This beam closes the frame of a spraying quadcopter at nose and tail, one design for both ends and 2,000 a year, and at full thrust the arms bend it upright with 201 N m. Measured from its centre (x along, z up), corner blocks with shoulders at x ±129.5 mm push tongues 50 mm long, 8 mm thick and 49.7 mm high into it against its outer wall, with M6 threads at x ±87.5 and ±121.5, z ±15, and an M4 thread at x ±104.5, z 15. It also takes M4 screws outside at (±26, −8), inside at (±40, −10) and (0, 10), below at x ±24 and ±72 and above at x ±55, and passes cables through its outer side in 20 mm grommets at (±64, −10) and (±46, 10), all in spray and rain.

The tongues want a hollow 50 mm high, and the cables want room beside them, so I take box section, 55 × 25 mm with a 2.5 mm wall, in 6063-T6. That is not a common stock size, so the section needs an extrusion die; after that the beam is only sawn to 259 mm and drilled in a jig.

The full section has about 4,940 mm³ of bending resistance. Where a grommet hole and a hole in the bottom wall nearly coincide, about 4,040 mm³ remains, so 201 N m gives 50 MPa, well within the alloy's strength.

A 2.5 mm wall holds only three to four turns of M4. Those places therefore get 6 mm holes, countersunk to 7 mm, for blind rivet nuts. The corner screws pass through 6.6 mm holes into the blocks' own threads.

Both ends of the craft use the same drilling, so each beam has a few holes that stay empty. One jig and one part number are worth that. Anodising protects it against the spray.

CAD program (CadQuery, mm):

```python
"""Cross beam."""

import cadquery as cq

CLEAR = {3: 3.4, 4: 4.5, 5: 5.5, 6: 6.6}
CORNER_X = 155.5
BEAM_H, BEAM_W, BEAM_WALL, BEAM_R = 55, 25, 2.5, 2
BEAM_SETBACK = 26
CROSS_BEAM_L = 2 * (CORNER_X - BEAM_SETBACK)
CROSS_SCREWS = [(u, z) for u in (34, 68) for z in (-15, 15)]  # M6; these joints take most of an arm's moment
STAY_U, STAY_Z = 51, 15  # M4 for the trays' gussets
GROMMETS = [(64, -10), (-64, -10), (46, 10), (-46, 10)]  # in the cross beams
GROMMET_D = 20
NUT_D = 6
NUT_HEAD = 7
TRAY_SCREWS_X = (-72, -24, 24, 72)
COVER_SCREWS_X = (-55, 55)
SOCKET_SCREWS = [(-26, -8), (26, -8)]
PLATE_SCREWS = [(-40, -10), (0, 10), (40, -10)]


def beam_blank(length):
    """Box section along X."""
    bore = cq.Workplane("XY").box(length, BEAM_W - 2 * BEAM_WALL, BEAM_H - 2 * BEAM_WALL)
    return cq.Workplane("XY").box(length, BEAM_W, BEAM_H).edges("|X").fillet(BEAM_R).cut(bore)


depth = BEAM_WALL + 0.5
outer = cq.Workplane("ZX", origin=(0, BEAM_W / 2, 0))  # local coordinates are (z, x)
inner = cq.Workplane("XZ", origin=(0, -BEAM_W / 2, 0))
bottom = cq.Workplane("YX", origin=(0, 0, -BEAM_H / 2))  # local coordinates are (y, x)
top = cq.Workplane("XY", origin=(0, 0, BEAM_H / 2))

result = (
    beam_blank(CROSS_BEAM_L)
    .copyWorkplane(outer)
    .pushPoints([(z, s * (CORNER_X - u)) for s in (-1, 1) for u, z in CROSS_SCREWS])
    .hole(CLEAR[6], depth)
    .pushPoints([(STAY_Z, s * (CORNER_X - STAY_U)) for s in (-1, 1)])
    .hole(CLEAR[4], depth)
    .pushPoints([(z, x) for x, z in GROMMETS])
    .hole(GROMMET_D, depth)
    .pushPoints([(z, x) for x, z in SOCKET_SCREWS])
    .cskHole(NUT_D, NUT_HEAD, 90, depth)
    .copyWorkplane(inner)
    .pushPoints(PLATE_SCREWS)
    .cskHole(NUT_D, NUT_HEAD, 90, depth)
    .copyWorkplane(bottom)
    .pushPoints([(0, x) for x in TRAY_SCREWS_X])
    .cskHole(NUT_D, NUT_HEAD, 90, depth)
    .copyWorkplane(top)
    .pushPoints([(x, 0) for x in COVER_SCREWS_X])
    .cskHole(NUT_D, NUT_HEAD, 90, depth)
)
```
